- Tells a robot's controller where an axis stands, by entering a slotted optical switch as a drum turns.
- The same flag serves two drums, with the slot's middle at radius 48 on one and 38 on the other.
- Heights from the drum's flat face: the switch body ends at 4, and the slot's floor is at 11.5. The slot is 3.1 wide, and runs straight for 6.4 along the flag's path.
- The drum has two M3 threads, 7 apart, 9.3 inward from the slot's middle.
- The flag must block the light and never touch the switch. Load: only its own weight.
- In air, 600 a year.

An angle of thin sheet does this: a foot for the screws and an upright blade. It is laser cut from 0.91 mm 304 and bent once, with a 1 mm inner radius. That needs no special tool.

The blade stands 9.5 high, so it enters the slot by 5.5 and stays 2 from its floor.

It is flat, while its path is round. Over a width of 14 its ends run 0.5 further out than its middle at radius 48, and 0.65 at radius 38. The holes lie 9 from the blade, which puts it 0.3 inside the slot's middle and centres that sweep. The slot is straight, so toward its ends the path also bends inward, by up to 0.14. With that and the sheet's thickness the flag takes up at most 1.7 of the 3.1, leaving at least 0.65 on each side. One straight flag thus serves both drums.

The foot reaches 13 back and has two 3.4 holes.

The model, in CadQuery:

```python
"""Home flag."""

import cadquery as cq

CLEAR = {2.5: 2.9, 3: 3.4, 4: 4.5, 5: 5.5, 6: 6.6}
FLAG_T, FLAG_BEND, FLAG_FOOT, FLAG_FOOT_W, FLAG_H, FLAG_SCREWS = 0.91, 1, 13, 14, 9.5, [(-9, -3.5), (-9, 3.5)]

flag = (
    cq.Workplane("XZ")
    .polyline([
        (-FLAG_FOOT, 0),
        (FLAG_T / 2, 0),
        (FLAG_T / 2, FLAG_H),
        (-FLAG_T / 2, FLAG_H),
        (-FLAG_T / 2, FLAG_T),
        (-FLAG_FOOT, FLAG_T),
    ])
    .close()
    .extrude(FLAG_FOOT_W / 2, both=True)
    .edges("|Y")
    .edges(cq.selectors.NearestToPointSelector((FLAG_T / 2, 0, 0)))
    .fillet(FLAG_BEND + FLAG_T)
    .edges("|Y")
    .edges(cq.selectors.NearestToPointSelector((-FLAG_T / 2, 0, FLAG_T)))
    .fillet(FLAG_BEND)
    .copyWorkplane(cq.Workplane("XY", origin=(0, 0, FLAG_T)))
    .pushPoints(FLAG_SCREWS)
    .hole(CLEAR[3])
)

result = flag
```
